- Lifts one corner of a guarded drone. It hangs under its motor, turns anticlockwise seen from above, and pushes air down.
- Datum: the motor's seat, 9 mm across, facing down. A 1.5 mm pilot stands 3.5 mm out of it, between two M2 threads 5 mm apart. The M2 screws are 8 mm long and may enter the threads by 2.5 mm.
- The motor's bell surrounds the seat and turns with it. It is 25 mm across, and its face lies 0.5 mm above the seat.
- The guard round it has a bore of 94 mm, with bosses that reach in to a radius of 46.5 mm.
- Hover: 1.95 N at about 21,000 rpm, with air passing the disc at 11 m/s. Peak: 8 N, 0.08 N m, 41,600 rpm.
- It must survive light knocks, and crews replace it often.
- The shop moulds no rigid wall under 1 mm, except tapering edges.
- Two per craft: 4,000 a year, plus spares.

Polycarbonate is tough enough for knocks, and moulding gives a twisted blade at no extra cost per piece.

A diameter of 90 mm leaves 1.5 mm to the bosses at rest, and a little less at top speed, when the blades stretch. With about 60 mm of pitch, the blades advance 21 m/s at hover speed against 11 m/s of inflow, which leaves them a working angle. Three blades, up to 15 mm wide, share the thrust.

Each blade is about 4 mm thick where it meets the hub and 1.15 mm at the tip. The air would accept a thinner tip, but the mould wouldn't. The nose is round and the trailing edge tapers to 0.3 mm. At top speed a blade of even section would see 1,200 × 4,356² × 0.045² / 2 = 23 MPa from its own pull, so the thick root has something left for bending.

The blades sit low on the hub, to pass under the bell. About 11 mm from the axis their upper side stands 0.2 mm above the seat, which leaves 0.3 mm to the bell's rim; that is enough, as the two turn together. Blades 0.5 mm higher would run 0.2 mm into the rim, and their roots would stand 0.06 mm proud of the hub's top face, so the hub couldn't sit flat. The price is that the trailing edges hang about 0.5 mm below the hub, in free air.

The hub is 10.5 mm across and 5.5 mm high, which leaves 2.5 mm of screw for the threads. Its 1.55 mm bore centres on the pilot. Only 0.7 mm is left between it and each screw hole, which is under the shop's limit. The two screw holes are therefore drilled, 2.1 mm wide, after moulding, in a jig that centres on the bore. That adds a step to every piece. They are drilled dry, because cutting oil can crack polycarbonate.

The part in CadQuery (millimetres):

```python
"""Propeller CCW."""

import math
import cadquery as cq

DRAFT = 1
M2_CLEAR = 2.2
EDGE = 0.3
PROP_D, HUB_D, HUB_H, HUB_BORE, PROP_PITCH, BLADES = 90, 10.5, 5.5, 1.55, 5, 3  # T-mount: two M2 screws 5 apart
TRAILING_EDGE, BLADE_CAMBER = 0.3, 0.04
BLADE = [  # x, trailing edge y and z, leading edge y and z, thickness; the blade swells into the hub, passes 0.3 under the motor's bell, and droops so that its own pull runs along its chords
    (2.8, -3.8, -4.7, 3.8, -2.2, 4.3),
    (8, -2.3, -5.4, 6.4, -1.3, 3.8),
    (14, -1.4, -5.8, 11.4, 0.2, 2.9),
    (21, -0.8, -5.8, 13.3, 0.2, 2),
    (29, -1, -5.6, 12.3, -1, 1.4),
    (37, -2.2, -5.5, 9.1, -2.5, 1.2),
    (45.5, -5.3, -5.7, 4.8, -3.7, 1.15),
]
AEROFOIL = [  # place along the chord, share of the thickness, least thickness; the outer blade keeps the mould's least wall until just short of its edges
    (0.02, 0.4, 0.55),
    (0.1, 0.8, 1),
    (0.3, 1, 1.15),
    (0.6, 0.87, 1.15),
    (0.88, 0.5, 1.1),
    (0.96, 0.25, 0.7),
    (1, 0, TRAILING_EDGE),
]
PROP_HOLES = [(x * PROP_PITCH / 2, 0) for x in (1, -1)]


def blade_section(row, hand):
    """A cambered aerofoil, round at the nose and tapered to its trailing edge."""
    x, y0, z0, y1, z1, thick = row
    rise = BLADE_CAMBER * math.hypot(y1 - y0, z1 - z0)

    def point(s, lift=0.0):
        """s runs from the leading to the trailing edge."""
        return cq.Vector(x, hand * (y1 + (y0 - y1) * s), z1 + (z0 - z1) * s + 4 * s * (1 - s) * rise + lift)

    upper = [(s, max(share * thick, least) / 2) for s, share, least in AEROFOIL]
    stations = [*[(s, -lift) for s, lift in reversed(upper)], (0, 0), *upper]
    points = [point(*station) for station in stations]
    skin = cq.Edge.makeSpline(points, parameters=[math.copysign(math.sqrt(s), lift) for s, lift in stations])
    return cq.Wire.assembleEdges([skin, cq.Edge.makeLine(points[-1], points[0])])


hand = 1

lean = HUB_H * math.tan(math.radians(DRAFT))
tip = cq.Workplane("XY").cylinder(4 * HUB_H, PROP_D / 2).rotate((0, 0, 0), (0, 0, 1), 180)
blade = cq.Workplane(obj=cq.Solid.makeLoft([blade_section(row, hand) for row in BLADE])).intersect(tip)

hub = cq.Solid.makeCone(HUB_D / 2, HUB_D / 2 - lean, HUB_H, pnt=cq.Vector(0, 0, -HUB_H))
prop = cq.Workplane(obj=hub).rotate((0, 0, 0), (0, 0, 1), 60)
for i in range(BLADES):
    prop = prop.union(blade.rotate((0, 0, 0), (0, 0, 1), i * 360 / BLADES))

result = (
    cq.Workplane(obj=prop.val())
    .pushPoints([(0, 0)])
    .cskHole(HUB_BORE, HUB_BORE + 2 * EDGE, 90)
    .pushPoints(PROP_HOLES)
    .hole(M2_CLEAR - 0.1)  # drilled after moulding, as the wall to the bore is too thin to mould
)
```
